- Closes a transformer's oil tank, carries its fittings and lifts the unit.
- Datum: centre; x lengthwise, y towards the 400 V side.
- Rim 1,124 x 494: 38 M10 bolts on 1,080 x 450, 14 along each side and 7 along each end, corners included.
- 11 kV bushings (16.5 A): spigots 54 across at x 0 and ±228, y -120.
- Four 400 V stems (455 A): in a non-magnetic plate 505 x 110, corner radius 20, centred at (-52.5, 140), flush.
- On y 0: gas relay, passage 40, at x -446; oil gauge, passage 30, at x 446; tap switch neck, 30 across with flats 26.95 apart facing ±x, at x 115.
- Thermometer pocket: 20 across at (245, 140).
- Lifting lugs above at (±442, ±100). Tabs below at (±425, ±92), 60 wide, carry 800 kg.
- Two lugs may take everything, 7 kN each.
- Oil pressure 13 kPa. Outdoors. 400 a year.

One flat plate of S235, 1,138 x 508 x 8, does the sealing and the lifting.

- **Lifting:** each lug stands almost over a tab, their middles 8 apart in y. With two tabs loaded, 3.9 kN at that lever bends the plate by 6 x 3,900 x 8 / (60 x 8²) = 49 MPa. The other 3.1 kN of a lug's 7, tank and oil, hangs on the edge bolts. On a strip that spans the bolts' 450, with the lug 125 from one row and some 270 of width helping, it adds about 6 x 3,100 x 125 x 325 / 450 / (270 x 8²) = 97 MPa. Hanging on two lugs is to be tested.
- **Pressure:** over the bolts' 450 it adds 0.013 x 450² / 8 x 6 / 8² = 31 MPa. With lifting that makes about 177 MPa, against the steel's yield of 235.
- **Large opening at the back:** steel round a single 455 A stem would heat up, so all four pass through the non-magnetic plate. At 16.5 A the 11 kV bushings can stand in plain steel.
- **Holes:** 58 for the 54 spigots, as fired porcelain varies in size. The tap switch's hole has two flats, 27.5 apart, which stop its neck turning.
- **Edge:** it overhangs the rim by 7 and sheds rain past the gasket.
- **Process:** a single laser cut.

The part in build123d (millimetres):

```python
"""Cover."""

from build123d import *

COVER_L, COVER_W, COVER_T = 1138, 508, 8
BOLTS_L, BOLTS_W, BOLTS_ALONG, BOLTS_ACROSS, BOLT_HOLE = 1080, 450, 14, 7, 12
SIDE_BOLT_XS = [BOLTS_L * (i / (BOLTS_ALONG - 1) - 0.5) for i in range(1, BOLTS_ALONG - 1)]
END_BOLT_YS = [BOLTS_W * (i / (BOLTS_ACROSS - 1) - 0.5) for i in range(BOLTS_ACROSS)]
SIDES = (-1, 1)
COVER_BOLTS = [(x, s * BOLTS_W / 2) for s in SIDES for x in SIDE_BOLT_XS] + [(s * BOLTS_L / 2, y) for s in SIDES for y in END_BOLT_YS]
POCKET_AT = (245, 140)
POCKET_HOLE = 20.5
HV_PITCH, HV_Y, HV_HOLE = 228, -120, 58
LV_PITCH = 145
LV_Y = 140
NEUTRAL_X = -250
LV_PLATE_W = 110
LV_PLATE_R = 20
LV_PLATE_GAP = 0.15
LV_PLATE_L, LV_PLATE_X = LV_PITCH - NEUTRAL_X + LV_PLATE_W, (LV_PITCH + NEUTRAL_X) / 2
TAP_AT = (115, 0)
TAP_HEADING = -90
NECK_D = 30
NECK_PLAY = 0.25
NECK_HOLE_R = 3
HEAD_KEY_AF = 27  # a close fit over the neck's flats; the cover's hole is wider by twice NECK_PLAY
FITTING_X = 446  # gauge to the right, relay to the left
GAUGE_HOLE = 30
RELAY_BORE = 40


def neck_hole(across):
    """The hole with two flats that keys on the tap changer's neck."""
    with BuildSketch() as face:
        Circle(NECK_D / 2 + NECK_PLAY)
        Rectangle(2 * NECK_D, across, mode=Mode.INTERSECT)
        fillet(face.vertices(), NECK_HOLE_R)
    return face.sketch


def plate(length, width, thickness, holes=(), hole_d=0, corner=0):
    with BuildPart() as piece:
        with BuildSketch() as face:
            Rectangle(length, width)
            if corner:
                fillet(face.vertices(), corner)
            if holes:
                with Locations(*holes):
                    Circle(hole_d / 2, mode=Mode.SUBTRACT)
        extrude(amount=thickness)
    return piece.part


HV_SPOTS = [(i * HV_PITCH, HV_Y) for i in (-1, 0, 1)]

with BuildPart() as cover:
    add(plate(COVER_L, COVER_W, COVER_T, COVER_BOLTS, BOLT_HOLE, corner=4))
    for spots, diameter in ((HV_SPOTS, HV_HOLE), ([(-FITTING_X, 0)], RELAY_BORE), ([(FITTING_X, 0)], GAUGE_HOLE), ([POCKET_AT], POCKET_HOLE)):
        with Locations(*spots):
            Hole(diameter / 2)
    extrude(Pos(*TAP_AT) * Rot(Z=TAP_HEADING) * neck_hole(HEAD_KEY_AF + 2 * NECK_PLAY), COVER_T, mode=Mode.SUBTRACT)
    with BuildSketch():
        with Locations((LV_PLATE_X, LV_Y)):
            RectangleRounded(LV_PLATE_L + 2 * LV_PLATE_GAP, LV_PLATE_W + 2 * LV_PLATE_GAP, LV_PLATE_R + LV_PLATE_GAP)
    extrude(amount=COVER_T, mode=Mode.SUBTRACT)

result = cover.part
```
